The lid of a battery and electrics box that hangs tight under a sprayer's deck, so it can't be lifted off. Datum: middle of the box; x toward the machine's outer side, y along travel, in mm.
- It covers a rim of 440 (x) by 598 (y), on a soft seal.
- Four M8 bolts hang the box from deck tubes directly above and pass the lid at x -156 and 164, y ±284. They may be slackened for service but not taken out.
- Three deck tubes run along x and bear on the lid's top: two, 30 wide, at y ±284, and one, 50 wide, at y 0.
- It must come out toward +x, under the deck's side rail, by hand.
- One M5 screw at (104, -198) holds it and earths it.
- Rain runs down the outer side and must not reach the seal.
- 200 a year.

Since the bolts stay in, the lid has to slide past them. Two slots, 9 mm wide, run from the inner edge to the outer bolts at x = 164. Each slot passes both bolts on its side, so with the nuts slack and the one screw out, the lid draws straight outward.

The outer edge is bent down 14 mm. That lip sheds rain 2 mm clear of the rim and is also the handle. It is the only bend; a lip on the inner edge would catch the rim as the lid slides out.

The sheet is 2 mm DC01, laser cut, soft enough for a clean bend and stiff enough to press the seal between the deck tubes, which leave 244 mm free. Over the 568 mm between bolts it would bow and let the seal go slack, so it needs the tube at y 0. Bent, it is 446 x 598 mm; the flat blank is about 456 x 598 mm. The M5 screw has a 5.5 mm hole, and the paint is kept off there so that it earths the lid.

The part in build123d (millimetres):

```python
"""Box lid. It overhangs the rim. With its screw out and the box's four nuts slackened it is drawn out under the side rail by its drip lip, and bares fuses and board."""

from build123d import *

CUT = Mode.SUBTRACT
CLEAR = {3: 3.4, 5: 5.5, 6: 6.6, 8: 9, 10: 11, 12: 13.5}  # clearance holes
HANGER_Y = 284
BOX_X0 = 370
BOX_X1 = 782
BOX_T = 2
BOX_LIP = 299
RIM_W = 14
LID_LIP = 14
LID_SCREW = (680, -198)
BOX_X = (BOX_X0 + BOX_X1) / 2
BOX_W = BOX_X1 - BOX_X0
BOX_BOLTS = (420, 740)


def holes(d, points, along="z", reach=(-1000, 1000)):
    """Holes along an axis; points are the two other coordinates in the order x, y, z."""
    spot = lambda p, s: {"x": (s, *p), "y": (p[0], s, p[1]), "z": (*p, s)}[along]
    ways = [(Vector(spot(p, reach[0])), Vector(spot(p, reach[1]))) for p in points]
    add([Solid.make_cylinder(d / 2, (b - a).length, Plane(origin=a, z_dir=b - a)) for a, b in ways], mode=CUT)


def folded(line, t, r):
    """The section of a sheet bent along this middle line, with inside radius r."""
    points = [Vector(p) for p in line]
    ways = [(b - a).normalized() for a, b in zip(points, points[1:])]
    lefts = [Vector(-w.Y, w.X) for w in ways]
    mitres = [lefts[0], *((a + b) / (1 + a.dot(b)) for a, b in zip(lefts, lefts[1:])), lefts[-1]]
    with BuildSketch() as section:
        with BuildLine():
            sides = [[p + m * (side * t / 2) for p, m in zip(points, mitres)] for side in (1, -1)]
            for side, edge in zip((1, -1), sides):
                FilletPolyline(*edge, radius=[r if a.cross(b).Z * side > 0 else r + t for a, b in zip(ways, ways[1:])])
            Line(sides[0][0], sides[1][0])
            Line(sides[0][-1], sides[1][-1])
        make_face()
    return section.sketch


t, half = BOX_T, BOX_W / 2 + RIM_W + 2
with BuildPart() as lid:
    section = folded([(-half, t / 2), (half + t / 2, t / 2), (half + t / 2, t - LID_LIP)], t, t)
    extrude(Plane.XZ * section, BOX_LIP, both=True)
    with BuildSketch():
        with Locations([(BOX_BOLTS[1] - BOX_X - BOX_W / 2, s * HANGER_Y) for s in (-1, 1)]):
            SlotCenterToCenter(BOX_W, CLEAR[8])
    extrude(amount=t, mode=CUT)
    holes(CLEAR[5], [(LID_SCREW[0] - BOX_X, LID_SCREW[1])])  # its screw earths it on a tapped post inside the box

result = lid.part
```
